Pallets and racking scrape the nose of a driverless tractor. A guard round it protects a safety scanner and two lamps, without blinding the scanner.
- Datum: front of the body on the centre line, at floor level; y rearward, z up, in mm.
- It is held on both flanks, on flat faces at x ±273, by M6 screws at (y, z) = (148, 146), (148, 110) and (107, 57).
- The scanner is 60 wide, with its front at y -98. It needs a free view from z 170 up. Its status lamps, at z 136 and up to 13 off centre, must be seen from ahead.
- At least 30 clear of the floor.
- The vehicle itself can push with 700 N against an obstacle; the guard must not reach the scanner.
- 30 a year.

One strip of 5 mm S235, laser-cut and bent four times, wraps the nose in five facets. The slanted ones, at 35°, let a pallet slide off. It spans z 38 to 166, just under the scanner's view, and its top falls to 152 at the front.

There a vee with a round notch, down to z 94, shows the status lamps. It leaves the weakest section, 56 mm high. Even if the front were flat, folding it would need plastic hinges there (82 N m) and at both corners (188 N m): 4 × 270/0.556 = 1,900 N, against 700 N. The inner face lies 56 mm ahead of the scanner, so a dent doesn't touch it.

The screw holes are 7.5 mm, wider than usual for M6, because each side lies two bends from the front and the bends' errors add up. Each slanted facet also has a long slot, and the rear ends are cut at a slant. The guard is powder-coated.

The model, in build123d:

```python
"""Lower guard."""

import math
from build123d import *

def sin(degrees):
    return math.sin(math.radians(degrees))


def cos(degrees):
    return math.cos(math.radians(degrees))


def tan(degrees):
    return math.tan(math.radians(degrees))


def symmetric(half):
    """An outline from its right half."""
    return [*half, *[(-x, y) for x, y in reversed(half)]]


SIDES = (-1, 1)
CLEAR = {3: 3.4, 4: 4.5, 5: 5.5, 6: 6.6, 8: 9, 10: 11, 12: 13.5}  # clearance holes, ISO 273 medium
HALF = 270  # half the body's width
SKIRT_T, GUARD_T, GUARD_R = 3, 5, 10
GUARD_X = HALF + SKIRT_T + GUARD_T
GUARD_CORNER_Y, GUARD_FRONT_X, GUARD_ANGLE = -22, 82, 35
GUARD_FRONT_Y = GUARD_CORNER_Y - (GUARD_X - GUARD_FRONT_X) * tan(GUARD_ANGLE)
LOWER_GUARD = dict(low=38, high=166, front=152, back=163, slot=112)
GUARD_SLOT, GUARD_SLOT_AT, GUARD_SLOT_TILT = (142, 17), 121, -6
GUARD_DIP, GUARD_DIP_D = [(64, LOWER_GUARD["front"]), (34, 122)], 56  # a vee with a round notch in its floor
GUARD_HEEL = [(LOWER_GUARD["back"], 90), (144, LOWER_GUARD["low"])]
LOWER_SCREWS = [(148, 146), (148, 110), (107, 57)]


def round_at(sketch, points, r):
    """Rounds the corners of a sketch that lie at these points."""
    fillet([sketch.vertices().sort_by_distance((*p, 0))[0] for p in points], r)


def folded(points, t):
    """Section of a folded sheet. The points run along one face, the metal lies to their left, and the inside radius is t."""
    path = [Vector(p) for p in points]
    ways = [(b - a).normalized() for a, b in zip(path, path[1:])]
    lefts = [Vector(-w.Y, w.X) for w in ways]
    other = [p + (a + b) * (t / (1 + a.dot(b))) for p, a, b in zip(path, [lefts[0], *lefts], [*lefts, lefts[-1]])]
    with BuildSketch() as section:
        Polygon(*path, *reversed(other), align=None)
        for p, q, a, b in zip(path[1:], other[1:], ways, ways[1:]):
            outer, inner = (p, q) if a.cross(b).Z > 0 else (q, p)
            round_at(section, [(inner.X, inner.Y)], t)
            round_at(section, [(outer.X, outer.Y)], 2 * t)
    return section.sketch


def block(x0, x1, y0, y1, z0, z1, mode=Mode.ADD):
    """A box in the open part, by its faces."""
    with Locations(((x0 + x1) / 2, (y0 + y1) / 2, (z0 + z1) / 2)):
        Box(abs(x1 - x0), abs(y1 - y0), abs(z1 - z0), mode=mode)


def across(y):
    """The plane (x, z) at y; it faces the nose."""
    return Plane.XZ.offset(-y)


def guard_band(low, high, front, back, slot):
    """Five facets; the two slanted ones fall toward the front and have a slot each."""
    plan = symmetric([(-GUARD_X, back), (-GUARD_X, GUARD_CORNER_Y), (-GUARD_FRONT_X, GUARD_FRONT_Y)])
    length = (GUARD_X - GUARD_FRONT_X) / cos(GUARD_ANGLE)
    start, end = 2 * GUARD_T, length - 2 * GUARD_T
    with BuildPart() as band:
        with BuildSketch(Plane.XY.offset(low)):
            add(folded(plan, GUARD_T))
        extrude(amount=high - low)
        for side in SIDES:
            facet = Plane((side * GUARD_X, GUARD_CORNER_Y, 0), x_dir=(-side * cos(GUARD_ANGLE), -sin(GUARD_ANGLE), 0), z_dir=(-sin(GUARD_ANGLE), side * cos(GUARD_ANGLE), 0))
            with BuildSketch(facet):
                Polygon((start, high), (end, front), (length + 20, front), (length + 20, high), align=None)
                with Locations((GUARD_SLOT_AT, slot)):
                    SlotOverall(*GUARD_SLOT, rotation=GUARD_SLOT_TILT, mode=Mode.ADD)
            extrude(amount=5 * GUARD_T, both=True, mode=Mode.SUBTRACT)
        block(-GUARD_FRONT_X, GUARD_FRONT_X, GUARD_FRONT_Y, GUARD_FRONT_Y + 2 * GUARD_T, front, high, Mode.SUBTRACT)
        fillet(band.edges().filter_by(Axis.X).group_by(Axis.Y)[-1].group_by(Axis.Z)[-1], GUARD_R)
    return band.part


with BuildPart() as guard:
    add(guard_band(**LOWER_GUARD))
    with BuildSketch(across(GUARD_FRONT_Y + GUARD_T)):
        Polygon(*symmetric(GUARD_DIP[::-1]), align=None)
        with Locations((0, GUARD_DIP[1][1])):
            Circle(GUARD_DIP_D / 2)
    extrude(amount=GUARD_T, mode=Mode.SUBTRACT)
    with BuildSketch(Plane.YZ):
        Polygon(*GUARD_HEEL, (LOWER_GUARD["back"], LOWER_GUARD["low"]), align=None)
        with Locations(*LOWER_SCREWS):
            Circle(CLEAR[6] / 2 + 0.45)
    extrude(amount=GUARD_X, both=True, mode=Mode.SUBTRACT)

result = guard.part
```
